A flat steel rod turns an earthing switch by its crank, and the two need a pivot. Rod and crank lie face to face, each 8 mm thick with a reamed 12 mm eye. The rod is hung last, with the switch already in its cabinet, and must come off again for service, so the pivot goes in from the rod's side and is secured from the crank's side without pressing. The crank swings up to 90° over 2000 operations, indoors. If the linkage jams, an operator can put 3 kN along the rod. Two linkages per product make 1200 pivots a year.

The joint must come apart by hand, so I use a headed pin with a snap-on clip instead of a press fit. It is turned from C45 and zinc plated.

The shank is 11.95 mm in diameter, which runs freely in both 12 mm eyes. It is 16.4 mm long under the head, so the two 8 mm plates keep 0.4 mm of end play and cannot bind.

The head, 18 mm wide and 3 mm thick, bears on the rod. Beyond the crank a groove of 9 mm diameter and 1.15 mm width takes a standard E-clip, with 2.5 mm of shank behind it as a shoulder, 2 mm of that at full diameter. Half-millimetre chamfers help the pin into the eyes.

The plates load the pin in single shear: 3000/112 = 27 MPa. Each eye presses on it with 3000/(8 × 12) = 31 MPa. Both are low for C45.

The part in OpenSCAD (millimetres):

```openscad
// Rod pin. z = 0 is under its head; it passes the rod and the earthing crank.

$fn = 96;

RUN = 0.05;
ARM_PIN = 12;
ROD_T = 8;

HEAD_D = 18;
HEAD_T = 3;
END_L = 2.5;
LEAD_IN = 0.5;  // chamfers on the round edges of both ends

E_CLIP_D = 9;
E_CLIP_T = 1.1;  // DIN 6799: thickness

head_r = HEAD_D / 2;
pin_r = (ARM_PIN - RUN) / 2;
groove_r = E_CLIP_D / 2;
groove_z = 2 * ROD_T + 0.4;
groove_top = groove_z + E_CLIP_T + 0.05;
top = groove_top + END_L;

// Corners (radius, z)
rotate_extrude()
    polygon([
        [0, -HEAD_T],
        [head_r - LEAD_IN, -HEAD_T],
        [head_r, -HEAD_T + LEAD_IN],
        [head_r, 0],
        [pin_r, 0],
        [pin_r, groove_z],
        [groove_r, groove_z],
        [groove_r, groove_top],
        [pin_r, groove_top],
        [pin_r, top - LEAD_IN],
        [pin_r - LEAD_IN, top],
        [0, top]
    ]);
```
